A robot's forearm leaves its elbow joint at a right angle. This hollow piece makes the turn. Joint axis z and forearm axis x cross at zero.

- Joint side: faces meet at z = 62.7. The joint brings a 64 mm spigot, 3 mm long. V-clamp lip 89.4 mm diameter, neck 82.4. Dowel 4 mm at x = −36.5. The neighbouring barrel is 116 mm across; a seal needs a shoulder at z = 57.1.
- Forearm side: faces meet at x = 77.6. Spigot 44 mm, 3 mm long. Lip 69.4 mm, neck 62.4. Dowel 4 mm at z = 26.5. The neighbour is 95 mm across; seal shoulder at x = 72.
- Both lips: 2.7 mm thick, 15° back.
- A 3 mm wire bundle passes through.
- 166 N m in bending or twist; people touch the outside.
- 3,000 a year.

Two openings of different size, square to each other, with a smooth skin between them: that is a casting. I use A356 in a metal die. A sand core forms the inside, which is wider than either mouth and could not be drawn out.

The skin runs through a row of round sections, from 116 mm at the joint to 96 mm at the forearm. It has no edges for a hand to meet, and both ends run level with their neighbours.

The wall is 4 mm and the end walls behind the lips 5 mm. The narrowest metal is the forearm neck, 62.4 mm outside and 44 inside, where 166 N m gives about 9 MPa. The end wall behind it works harder. It is a 5 mm plate between the neck, 31.2 mm in radius, and the inside of the skin, 44 mm in radius, and the neck tilts it: 0.45 × 166,000 / (44 × 5²) = 68 MPa. A356 heat-treated to T6 yields at about 180 MPa, a factor of 2.6. As cast it yields at roughly half of that, so the T6 treatment is a must.

Only the lips, seal shoulders, bores and dowel holes are machined. The shoulders are cut along with the lips, as the clamp passes them with 0.3 mm to spare, and a casting varies by more. The rest stays as cast and is painted.

The model, in CadQuery:

```python
"""Elbow."""

import math
import cadquery as cq

ELBOW_OFFSET = 131.2
LEAD, BREAK = 0.5, 0.3  # lead-in chamfer, broken edge
WIDE_SEAM = dict(pilot=32, dowel=36.5, neck=41.2, lip=44.7)
NARROW_SEAM = dict(pilot=22, dowel=26.5, neck=31.2, lip=34.7)
LIP_T, LIP_ANGLE, LIP_ROOT = 2.7, 15, 0.5  # the clamp screws take 4 N m, which draws the lips together with 29 kN
SOCKET_SKIN = 5.6
DOWEL_D = 4
DOWEL_L = 10
LARGE_FACE = -68.5
ELBOW_Z = ELBOW_OFFSET + LARGE_FACE
ELBOW_X = 77.6
ELBOW_WALL = 4
END_WALL = 5
ELBOW_ROWS = [((-58, ELBOW_Z - SOCKET_SKIN), (58, ELBOW_Z - SOCKET_SKIN)), ((-56, 40), (58.5, 55.5)), ((-49, 18), (59.5, 54)),
              ((-35, -5), (61, 52.5)), ((-12, -26), (63, 51)), ((17, -40), (66, 49.5)), ((46, -46), (69, 48.5)),
              ((ELBOW_X - SOCKET_SKIN, -48), (ELBOW_X - SOCKET_SKIN, 48))]  # each round section, from the back to the throat


def turned(points, plane="XZ", origin=(0, 0, 0)):
    """Revolve (radius, height) corners about the plane's vertical axis."""
    return cq.Workplane(plane, origin=origin).polyline(points).close().revolve(360, (0, 0), (0, 1))


def band(inner, outer, low, high):
    return [(inner, low), (outer, low), (outer, high), (inner, high)]


def dowel_hole(plane, origin, d=DOWEL_D):
    """A blind hole that ends in the drill's point, down from the origin."""
    depth = DOWEL_L / 2 + 1
    return turned([(0, 0), (d / 2, 0), (d / 2, -depth), (0, -depth - 0.3 * d)], plane, origin)


def socket(seam, face, plane="XZ"):
    """A casting's lip, from its skin outward."""
    pilot, neck, lip = seam["pilot"], seam["neck"], seam["lip"]
    root = face - LIP_T - (lip - neck) * math.tan(math.radians(LIP_ANGLE))
    ring = turned([
        (pilot, face - SOCKET_SKIN), (neck, face - SOCKET_SKIN), (neck, root), (lip, face - LIP_T),
        (lip, face - BREAK), (lip - BREAK, face), (pilot + LEAD, face), (pilot, face - LEAD),
    ], plane)
    root_centre = ring.plane.toWorldCoords((0, root, 0)).toTuple()
    return ring.edges(cq.selectors.NearestToPointSelector(root_centre)).fillet(LIP_ROOT)


def elbow_body(wall=0):
    """The elbow's skin or, with a wall, the room inside it."""
    outlines = []
    for back, throat in ELBOW_ROWS:
        back, throat = cq.Vector(back[0], 0, back[1]), cq.Vector(throat[0], 0, throat[1])
        middle, r = (back + throat) * 0.5, (throat - back).Length / 2 - wall
        u, v = (throat - back).normalized() * r, cq.Vector(0, r, 0)
        arc = [u * math.cos(k * math.pi / 12) + v * math.sin(k * math.pi / 12) for k in range(13)]
        outlines.append(cq.Wire.assembleEdges([
            cq.Edge.makeSpline([middle + point * side for point in arc], tangents=[v * side, v * -side])
            for side in (1, -1)
        ]))
    return cq.Workplane(obj=cq.Solid.makeLoft(outlines))


def elbow_room():
    inset = SOCKET_SKIN + END_WALL
    size = 200
    within = cq.Workplane("XY").box(size, size, size, centered=(False, True, False)).translate(
        (ELBOW_X - inset - size, 0, ELBOW_Z - inset - size))
    return (
        elbow_body(ELBOW_WALL)
        .intersect(within)
        .union(turned(band(0, WIDE_SEAM["pilot"], ELBOW_Z - inset - 1, ELBOW_Z + 5)))
        .union(turned(band(0, NARROW_SEAM["pilot"], ELBOW_X - inset - 1, ELBOW_X + 5), "ZX"))
    )


result = (
    elbow_body()
    .cut(elbow_room())
    .union(socket(WIDE_SEAM, ELBOW_Z))
    .union(socket(NARROW_SEAM, ELBOW_X, "ZX"))
    .cut(dowel_hole("XZ", (-WIDE_SEAM["dowel"], 0, ELBOW_Z)))
    .cut(dowel_hole("ZX", (ELBOW_X, 0, NARROW_SEAM["dowel"])))
)
```
